On each side of a rover, a suspension arm ends in an upright horn with an M4 cross bolt. This part turns on that bolt by about 16°, beside the horn's inner face, and passes the arm's movement to a lengthwise link. The link's line lies 2.1 mm inward of the horn's face. Between the two sits a flat lug, 3 mm thick, whose 6 mm wide tab enters this part from the outside, centred 13 mm behind the bolt and 4.3 mm above it. The lug wraps round this part's rear end and leaves it 19.15 mm behind the bolt. When a child leans on the rover's rear, the link pulls rearward with up to 49 N. Rovers are used indoors; 4,000 of these parts are needed a year.

The link should pull in the middle of this plate's thickness, or it would twist it on the bolt. With 0.1 mm of running gap at the horn, a 4 mm plate has its middle exactly on the link's line, 2.1 mm in. Laser-cut MDF does it, since all the features go straight through.

The eye round the 4.3 mm hole is 13.4 mm across. It leaves 9.1 × 4 mm of wood, at 1.3 MPa under 49 N.

The slot for the lug is 5.8 mm long, 0.2 mm less than the tab, so the lug stays in by its grip without glue. Its height of 3.15 mm gives the tab a little play that way. The plate ends 19 mm behind the bolt, just inside the lug's notch. That leaves 3.1 mm of wood behind the slot: pulled rearward, it shears on two faces of 3.1 × 4 mm at 2 MPa.

The model, in CadQuery:

```python
"""Connector cheek."""

import math
import cadquery as cq

PLATE = 4
THIN = 3
SNUG = 0.15
GRIP = 0.2
RUN = 0.1  # gap at each face of a pivot
M4_HOLE = 4.3
DECK_Z = 79
HORN = (-23.5, 90.5)
BAR_Z = DECK_Z + PLATE + THIN + RUN
LINK_Z = BAR_Z + PLATE + RUN
LUG_Z = LINK_Z + THIN + RUN
CHEEK_R, CHEEK_L, CHEEK_TOP = 6.7, 19, 8  # from the horn's bolt
LUG_FRONT = 8
LUG_TAB = 6
LUG_TAB_Y = 13


def tangent(point, centre, radius, side):
    """Where a line from point touches the circle."""
    dx, dy = point[0] - centre[0], point[1] - centre[1]
    angle = math.atan2(dy, dx) + side * math.acos(radius / math.hypot(dx, dy))
    return centre[0] + radius * math.cos(angle), centre[1] + radius * math.sin(angle)


crown, heel = (LUG_FRONT, CHEEK_TOP), (CHEEK_L, 0)
cheek = (
    cq.Workplane("XY")
    .moveTo(*tangent(crown, (0, 0), CHEEK_R, 1))
    .threePointArc((-CHEEK_R, 0), tangent(heel, (0, 0), CHEEK_R, -1))
    .lineTo(*heel)
    .lineTo(CHEEK_L, CHEEK_TOP)
    .lineTo(*crown)
    .close()
    .extrude(PLATE)
    .edges(cq.selectors.NearestToPointSelector((*crown, PLATE / 2)))
    .fillet(10)
    .edges("|Z and >X")
    .fillet(2)
    .faces(">Z")
    .workplane(origin=(0, 0, 0))
    .hole(M4_HOLE)
    .moveTo(LUG_TAB_Y, LUG_Z + THIN / 2 - HORN[1])
    .rect(LUG_TAB - GRIP, THIN + SNUG)
    .cutThruAll()
)

result = cheek
```
